Each pole of a vacuum circuit breaker is worked by a rocking lever made of two parallel steel plates. This part joins the plates and is the lever's bearing.

- Plates: 5 mm thick, 25 mm apart, each with an 18 mm hole at the pivot. They must stay parallel.
- Pivot pin: 11.95 mm, hardened, carried by two lugs whose inner faces are 36 mm apart. The lever must not rub on them.
- Load with the breaker closed: the contact rod presses down with 1,900 N at 70 mm on one side. On the other the opening spring pulls up with about 600 N at 78 mm, and a link presses down at 122 mm. Link: (1,900 × 70 + 600 × 78) / 122 = 1,470 N. Pivot: 1,900 + 1,470 − 600 = 2.8 kN.
- Motion: 11.6° and back, 10,000 times, indoors.
- Room: 24 mm from the axis to the deck above.
- Quantity: 9,000 a year.

- A hub the full width of the lever takes the pivot's load close to the lugs. The press fits narrow the bore at both ends, so the pin bears there first. With the chamfers taken off, that is 2 × 4.5 mm: 2,800 / (9 × 12) = 26 MPa. Once the ends have worn by 0.01 mm the middle bears too, on 34 mm in all: 2,800 / (34 × 12) = 7 MPa. For 10,000 swings of only 11.6°, plain steel, greased, on a hardened pin is enough, with no separate bush.
- It is turned from free-cutting steel bar, with both seats and the bore concentric.
- The middle is 22 mm in diameter and 25 long. Its shoulders, 2 mm high, set the distance between the plates and keep them square.
- Each end is 18.04 mm for 5 mm and is pressed into an 18 mm hole. No weld can then warp the plates. The rod, link and spring act on pins through both plates, so the press fits needn't carry the lever's working torque.
- The ends finish flush with the plates, 35 mm overall, which leaves 0.5 mm to each lug.
- The bore is 12 mm, 0.05 over the pin. Pressing the ends into the plates closes it there by about 0.02, so the pin still has about 0.03 to turn in. Chamfers of 0.5 mm lead the ends into the plates and the pin into the bore.

CAD program (FreeCAD, mm):

```python
"""Lever hub."""

import FreeCAD as App
import Part
from FreeCAD import Vector

ARM_T = 5
ARM_GAP = 25


def stepped(z, *steps):
    """A shaft that starts at z, from (diameter, length)."""
    parts = []
    for d, length in steps:
        parts.append(Part.makeCylinder(d / 2, length, Vector(0, 0, z)))
        z += length
    return parts[0].multiFuse(parts[1:]).removeSplitter()


def boss(d, z):
    """A cylinder between two heights."""
    return Part.makeCylinder(d / 2, z[1] - z[0], Vector(0, 0, z[0]))


def rims(shape, *levels):
    """The round edges of a turned piece at these heights."""
    return [
        e
        for e in shape.Edges
        if isinstance(e.Curve, Part.Circle)
        and any(abs(e.CenterOfMass.z - z) < 1e-4 for z in levels)
    ]


gap = ARM_GAP

hub = stepped(-ARM_T, (18.04, ARM_T), (22, gap), (18.04, ARM_T))
hub = hub.cut(boss(12, (-700, 700)))
hub = hub.makeChamfer(0.5, rims(hub, -ARM_T, gap + ARM_T))

result = hub
Part.show(result)
```
